Needed: 288,000 a year of the piece that sits on each end of a wound stator tooth, keeps the wire off the iron and guides it round the end.

Radii are from the motor's axis, heights from the stack's end.

- Tooth: 15 mm wide from 53.6 to 70.2 mm radius. Its shoe is 24.6 mm wide, from 52 mm radius.
- Two 2.5 mm holes in the iron at 72.8 mm radius, 5 mm either side of the middle.
- At one end of the stack, two stacking pegs, 3 mm across, stand 0.25 mm proud at 58 and 66 mm.
- Slot liners cover the tooth's sides, stand 3 mm high and have rounded folds.
- Wire: 1.66 mm over its enamel, bent at 3.3 mm radius to its middle; the coil builds up 8.8 mm thick.
- At the other end, a connection board, 106 to 149 mm across, rests at 16.5 mm height.

The winding may reach 155 °C and is later potted in epoxy.

PPS with 40% glass keeps its shape at 155 °C and moulds well in thin walls, so it is injection moulded.

A saddle carries the wire between two walls. It is 5.5 mm high, so the innermost wire starts its bend 3 mm up, just where the liner ends. Its top edges are rounded to 2.47 mm, the inside of that bend. It is 14.6 mm wide, 0.2 mm back from each side of the tooth, so its root radii clear the liner's folds.

The inner wall stands 14.5 mm high and just covers the coil's 14.3 mm. The outer wall is 16.5 mm high and carries the board about 2 mm above the wire.

The saddle is hollow underneath, with a 1.5 mm roof. That thins its middle and clears the stacking pegs. It runs on to 72.6 mm radius, which leaves a 1.7 mm wall under the outer wall. If it ended within the slot, at 69.7 mm, the part would be solid from there to 74.3 mm: 4.6 mm thick, three times the roof, which invites voids and sink marks and slows the moulding. Two tapered pegs, 2.5 mm long, place the piece in the iron. They grow from the hollow's roof, and with the wall behind them are up to 2.9 mm thick.

The part in build123d (millimetres):

```python
"""Tooth insulator. Stands on an end of a segment: a saddle for the wire between two walls; the tall one carries the connection board."""

from build123d import *

TOOTH_W = 15
SLOT_IN = 53.6
SLOT_OUT = 70.2
PEG_X, PEG_Y, PEG_D, PEG_L = 72.8, 5, 2.5, 2.5
SADDLE_H, CAP_WALL, CAP_IN_W, CAP_IN_H = 5.5, 1.5, 24, 14.5  # the wire bends above the liner's end
CAP_ROOT, SADDLE_W = CAP_WALL / 2, TOOTH_W - 0.4  # radius of the inside corners; the saddle stands back, so that they clear the liner's fold
CAP_OUT, CAP_OUT_W, CAP_OUT_H = (72.6, 74.3), 17, 16.5
COPPER_D = 1.6
ENAMEL = 0.03
WIRE_BEND = 3.3
WIRE = COPPER_D + 2 * ENAMEL
DOWN = (Align.CENTER, Align.CENTER, Align.MAX)

with BuildPart() as cap:
    with BuildSketch():
        with Locations(((SLOT_IN + CAP_OUT[1]) / 2 - 0.5, 0)):
            Rectangle(CAP_OUT[1] - SLOT_IN, SADDLE_W)
    extrude(amount=SADDLE_H, taper=1)
    fillet(cap.edges().filter_by(Axis.X).group_by(Axis.Z)[-1], WIRE_BEND - WIRE / 2)
    with BuildSketch():
        with Locations((sum(CAP_OUT) / 2, 0)):
            Rectangle(CAP_OUT[1] - CAP_OUT[0], CAP_OUT_W)
    extrude(amount=CAP_OUT_H, taper=0.6)
    with BuildSketch():
        with Locations((SLOT_IN - CAP_WALL / 2, 0)):
            Rectangle(CAP_WALL, CAP_IN_W)
    extrude(amount=CAP_IN_H, taper=0.6)
    chamfer(cap.faces().filter_by(Plane.XY).filter_by_position(Axis.Z, CAP_IN_H - 0.01, CAP_IN_H + 0.01).edges().filter_by(Axis.X), 3.5)
    saddle = cap.faces().filter_by_position(Axis.X, SLOT_IN + CAP_WALL, SLOT_OUT).filter_by_position(Axis.Z, 1, SADDLE_H + 1)
    fillet([edge for edge in saddle.edges() if edge.bounding_box().size.X < CAP_WALL], CAP_ROOT)
    with BuildSketch():
        with Locations(((SLOT_IN + 0.5 + CAP_OUT[0]) / 2, 0)):  # the hollow runs on to the outer wall
            RectangleRounded(CAP_OUT[0] - SLOT_IN - 0.5, TOOTH_W - 2 * CAP_WALL - 0.6, 1.5)
    extrude(amount=SADDLE_H - CAP_WALL, taper=4, mode=Mode.SUBTRACT)
    fillet(cap.faces().filter_by(Plane.XY).group_by(Axis.Z)[1].edges(), CAP_ROOT)
    peg_root = SADDLE_H - CAP_WALL + 0.3  # the pegs grow from the hollow's roof, and are 0.03 smaller in radius than their holes at the iron's face
    with Locations((PEG_X, PEG_Y, peg_root), (PEG_X, -PEG_Y, peg_root)):
        Cone(PEG_D / 2 - 0.15, PEG_D / 2 + 0.17, peg_root + PEG_L, align=DOWN)

result = cap.part
```
